A walking robot's battery lies on its aluminium belly plate and must slide in and out from the near end without tools, yet stay put when the robot drops on its belly. From the plate's centre, the soft pack of 34 x 76 x 33 mm is centred at (8, -40), with an 8 x 30 x 21 mm protection board on its right side, centred at y = -61. M3 screws come up through the plate at (-13.7, -64) and (18, 4.2). A 20 mm hook-and-loop strap at x = 13 runs down over the pack's near face and under the plate. A pillar's face at x = 27.2, y = -36 limits the right side, and a cable tie passes round that pillar. Electronics hang 37 mm above the plate, and 42 mm above it nearer than y = -54. The pack may swell a little with age. 300 are needed a year.

A soft pack wants support on all sides, so the tray is a sleeve with a rear wall, open at the near end and where the protection board lies. Sleeve, strap bridge and screw bosses come out of the printer as one piece of sintered PA12, with no tool to pay for.

The inside is 35 mm wide and 34 mm high. That gives the pack 0.5 mm each side and 1 mm above, for a felt lining that yields if it swells. Walls of 1.2 mm keep the outside clear of the pillar and, at 36.2 mm, under the electronics.

The pack stands 2 mm out of the mouth, so the strap presses on the pack itself and pushes it against 2 mm of foam at the rear. The floor runs on as a lip under that end and keeps the pouch off bare metal. The strap stays on a bridge over the roof and can't get lost.

The protection board has its own shelf, open to the side. Two bosses, 7 mm high, take M3 inserts, and the upper right edge is cut away for the cable tie.

CAD program (build123d, mm):

```python
"""Battery tray. A sleeve round the pack, open at the near end; x and y as in the robot, z = 0 on the bottom plate"""

from build123d import *

PILLARS = [(i * 30, j * 36) for i in (-1, 1) for j in (-1, 1)]
PACK_AT, PACK = (8, -40), (34, 76, 33)  # two-cell pack
GUARD_Y, GUARD = -61, (8, 30, 21)  # the pack's sleeved protection board, on its right side
GUARD_X = PACK_AT[0] + (PACK[0] + GUARD[0]) / 2
PACK_FACE, PACK_REAR = PACK_AT[1] - PACK[1] / 2, PACK_AT[1] + PACK[1] / 2
TRAY_WALL, TRAY_FLOOR, TRAY_PLAY, TRAY_HEADROOM, TRAY_LEAD = 1.2, 1, 0.5, 1, 0.4  # the pack slides into a closed tray
PACK_PROUD, BUFFER = 2, 2  # the pack stands out of the tray's mouth, so that the strap draws it against the foam on the rear wall
TRAY_W, TRAY_H = PACK[0] + 2 * (TRAY_PLAY + TRAY_WALL), TRAY_FLOOR + PACK[2] + TRAY_HEADROOM + TRAY_WALL
TRAY_MOUTH, TRAY_REAR = PACK_FACE + PACK_PROUD, PACK_REAR + BUFFER + TRAY_WALL
TRAY_BOSS = (8, 7)  # for M3 inserts
TRAY_SCREWS = [(PACK_AT[0] - TRAY_W / 2 - TRAY_BOSS[0] / 2 + 1, -64), (18, TRAY_REAR + TRAY_BOSS[0] / 2 - 1)]  # on the left wall and on the rear wall
TIE_RELIEF = (17, 9)  # in the tray's upper right edge, for the tie on the near right pillar
STRAP_X = 13
STRAP_W = 20
STRAP_PLAY = 1
STRAP_BAR, STRAP_BAR_Y, STRAP_PASS, STRAP_POST = (4, 2), -71, 2, 2  # a bridge on the tray's roof, round which the strap is closed on itself
BUNDLE_AT = 6.2
LOW = (Align.CENTER, Align.CENTER, Align.MIN)
HIGH = (Align.CENTER, Align.CENTER, Align.MAX)

length, right, from_mouth = TRAY_REAR - TRAY_MOUTH, PACK_AT[0] + TRAY_W / 2, (Align.CENTER, Align.MIN, Align.MIN)
slot = GUARD_Y + GUARD[1] / 2 + BUFFER - TRAY_MOUTH
with BuildPart() as tray:
    with Locations((PACK_AT[0], TRAY_MOUTH)):
        Box(TRAY_W, length, TRAY_H, align=from_mouth)
    with Locations(*TRAY_SCREWS):
        Cylinder(TRAY_BOSS[0] / 2, TRAY_BOSS[1], align=LOW)
        Cylinder(4 / 2, TRAY_BOSS[1], align=LOW, mode=Mode.SUBTRACT)
    with Locations((PACK_AT[0], TRAY_MOUTH, TRAY_FLOOR)):
        Box(TRAY_W - 2 * TRAY_WALL, length - TRAY_WALL, PACK[2] + TRAY_HEADROOM, align=from_mouth, mode=Mode.SUBTRACT)
    chamfer(tray.faces().sort_by(Axis.Y)[0].inner_wires()[0].edges(), TRAY_LEAD)
    with Locations((PACK_AT[0], PACK_FACE)):  # the floor runs on as a lip, so the pouch never lies over bare metal
        Box(TRAY_W, PACK_PROUD + TRAY_LEAD, TRAY_FLOOR, align=from_mouth)
    with Locations((GUARD_X, TRAY_MOUTH)):  # the protection board slides in a slot, on a shelf
        Box(GUARD[0], slot, TRAY_FLOOR, align=from_mouth)
        with Locations((0, 0, TRAY_FLOOR)):
            Box(GUARD[0], slot, GUARD[2] + TRAY_HEADROOM, align=from_mouth, mode=Mode.SUBTRACT)
    with Locations((right, PILLARS[2][1] + BUNDLE_AT / 2, TRAY_H)):
        Box(2 * TRAY_WALL, *TIE_RELIEF, align=HIGH, mode=Mode.SUBTRACT)
    with Locations((STRAP_X, STRAP_BAR_Y, TRAY_H)):
        Box(STRAP_W + 2 * (STRAP_PLAY + STRAP_POST), STRAP_BAR[0], STRAP_PASS + STRAP_BAR[1], align=LOW)
        Box(STRAP_W + 2 * STRAP_PLAY, STRAP_BAR[0], STRAP_PASS, align=LOW, mode=Mode.SUBTRACT)

result = tray.part
```
